- Closes two air cylinders of a turning drive, holds their adjustable stops and leads air to them.
- Datum: seat face (x = 0), midway between the cylinders.
- Cylinders: 16 mm bores at y = ±15.75, mouths 17 mm wide. M4 threads at y = ±31.5, z = ±8.
- Stops: put in from the seat side, must not screw out. Head 11.9 mm, neck 9.9 mm from 7.2 mm in, thread M8 x 1 from 19.7 mm in; O-rings (1.5 mm cord) at 5.2 and 15.2 mm. All move 1.75 mm each way. Air enters the stop between the rings.
- Each stop has a lock nut, which must lie beyond x = 22.5 for a spanner.
- One M6 throttle per cylinder, from the side.
- One M5 needle cartridge per cylinder, from above, 10 mm deep: it bleeds the cylinder's end into that throttle's line. A screwdriver reaches it only through a gap overhead, from y = -12.5 to 12.5.
- Room: 14.5 mm below the datum, 23 mm above, needle heads (8 mm) included.
- Load: 0.6 MPa; 121 N on a stop.
- 40 a year.

Everything here is bores and drillings that must meet, so it is a milled 6061 block, 30 x 74 x 27 mm. The 30 mm puts the lock nuts well beyond x = 22.5.

Each stop's bore steps down: 12 mm to a depth of 12, 10 mm to 19, then M8 x 1. The steps keep the stop from being screwed out. A 3.6 mm gallery enters from each side at x = 10, between the two O-rings over the whole setting range, so no ring crosses a port and no air reaches the thread.

Each gallery runs on to y = 7.5, under its needle port. A 1.6 mm bleed from the cylinder's edge breaks into the side of that port, so trapped air can leave only past the needle.

Face grooves 1.15 mm deep squeeze a 1.5 mm O-ring by 23%. With both cylinders full, pressure out to the grooves' outer edges pushes with about 510 N, 127 N on each M4 screw. The screw heads are sunk 4 mm, clear of the spanner.

The model, in OpenSCAD:

```openscad
// Air cap. It seats on x = 0. A gallery from each end feeds the nearer cylinder through its stop screw, and runs on to the foot of its cushion needle.

$fn = 96;
eps = 0.01;

PITCH = [[2, 0.4], [2.5, 0.45], [3, 0.5], [4, 0.7], [5, 0.8], [6, 1]];
CLEAR = [[2, 2.4], [2.5, 2.7], [3, 3.4], [4, 4.5], [6, 6.6]];
CHIP_ROOM = 3;  // pitches of plain hole under a blind thread
BORE_PITCH = 31.5;
BORE_Y = BORE_PITCH / 2;
BODY_W = 74;
SEAL_LEAD = 30;  // degrees of the cone that eases each of a stop's O-rings into its bore
// sunk heads leave room for a spanner on the lock nuts
CAP_SCREW_Y = 31.5;
CAP_SCREW_DZ = 8;
CAP_SINK_D = 8;
CAP_SINK = 4;
// the lock nuts lie beyond x = 22.5, where a spanner reaches them from above
AIR_CAP_T = 30;
AIR_CAP_H = 27;
GALLERY_X = 10;
GALLERY_D = 3.6;
GALLERY_THREAD = 8;
CAP_GROOVE_D = 23.2;
CAP_GROOVE_W = 2.1;
CAP_GROOVE_DEEP = 1.15;
STOP_D = 8;
HEAD_BORE = 12;
HEAD_BORE_DEEP = 12;
NECK_BORE = 10;
NECK_BORE_DEEP = 19;
STOP_LEAD = 0.35;
BLEED_D = 1.6;
BLEED_R = 7.8;
BLEED_ANGLE = 35;
// under the gap through which a screwdriver reaches the needles
NEEDLE_Y = 7.5;
NEEDLE_THREAD = 5.5;
NEEDLE_DEEP = 10;
NEEDLE_WAY = 2;
// ports M5 and M6
FITTING_D = 5;
THROTTLE_D = 6;
SIDES = [-1, 1];  // front and back

function four(x, y) = [[-x, -y], [x, -y], [x, y], [-x, y]];

AIR_CAP_SCREWS = four(CAP_SCREW_Y, CAP_SCREW_DZ);
BLEEDS = [for (s = SIDES) [s * (BORE_Y - BLEED_R * cos(BLEED_ANGLE)), BLEED_R * sin(BLEED_ANGLE)]];
NEEDLES = [for (s = SIDES) [GALLERY_X, s * NEEDLE_Y, AIR_CAP_H / 2]];
BORES = [-BORE_Y, BORE_Y];

// A solid of revolution about z, from [diameter, z] corners.
module turned(profile) {
    rotate_extrude() polygon([for (p = profile) [p[0] / 2, p[1]]]);
}

// The room of a blind hole below z = 0, with the drill's point.
module drilled(d, depth) {
    turned([[0, eps], [d, eps], [d, -depth], [0, -depth - 0.3 * d]]);
}

// The room of a blind tapped hole below z = 0.
module tapped(d, depth, drill_depth = undef) {
    pitch = lookup(d, PITCH);
    core = d - pitch;
    deep = is_undef(drill_depth) ? depth + CHIP_ROOM * pitch : drill_depth;
    turned([[0, eps], [d, eps], [d, -depth], [core, -depth], [core, -deep], [0, -deep - 0.3 * core]]);
}

// The room of a groove that opens at z = 0.
module ring(bore, outside, height) {
    turned([[bore, -eps], [outside, -eps], [outside, height], [bore, height]]);
}

// The room of a bore from start to end, with a cone that leads into it.
module eased_bore(d, start, end) {
    cone = STOP_LEAD / tan(SEAL_LEAD);
    mouth = d + 2 * STOP_LEAD;
    turned([[0, start - eps], [mouth, start - eps], [mouth, start], [d, start + cone], [d, end], [0, end]]);
}

difference() {
    translate([0, -BODY_W / 2, -AIR_CAP_H / 2]) cube([AIR_CAP_T, BODY_W, AIR_CAP_H]);

    for (y = BORES) translate([0, y, 0]) rotate([90, 0, 90]) {
        translate([0, 0, -1]) cylinder(d = STOP_D, h = AIR_CAP_T + 2);
        eased_bore(HEAD_BORE, 0, HEAD_BORE_DEEP);
        eased_bore(NECK_BORE, HEAD_BORE_DEEP, NECK_BORE_DEEP);
        ring(CAP_GROOVE_D - 2 * CAP_GROOVE_W, CAP_GROOVE_D, CAP_GROOVE_DEEP);
    }

    for (p = AIR_CAP_SCREWS) translate([0, p[0], p[1]]) rotate([90, 0, 90]) {
        translate([0, 0, -1]) cylinder(d = lookup(4, CLEAR), h = AIR_CAP_T + 2);
        translate([0, 0, AIR_CAP_T - CAP_SINK]) cylinder(d = CAP_SINK_D, h = CAP_SINK + eps);
    }

    for (side = SIDES) translate([GALLERY_X, side * BODY_W / 2, 0]) rotate([-90 * side, 0, 0]) {
        tapped(THROTTLE_D, GALLERY_THREAD);
        drilled(GALLERY_D, BODY_W / 2 - NEEDLE_Y);
    }

    for (p = NEEDLES) translate(p) {
        tapped(FITTING_D, NEEDLE_THREAD, NEEDLE_DEEP);
        drilled(NEEDLE_WAY, AIR_CAP_H / 2);
    }

    for (p = BLEEDS) translate([0, p[0], p[1]]) rotate([90, 0, -90])
        drilled(BLEED_D, GALLERY_X);
}
```
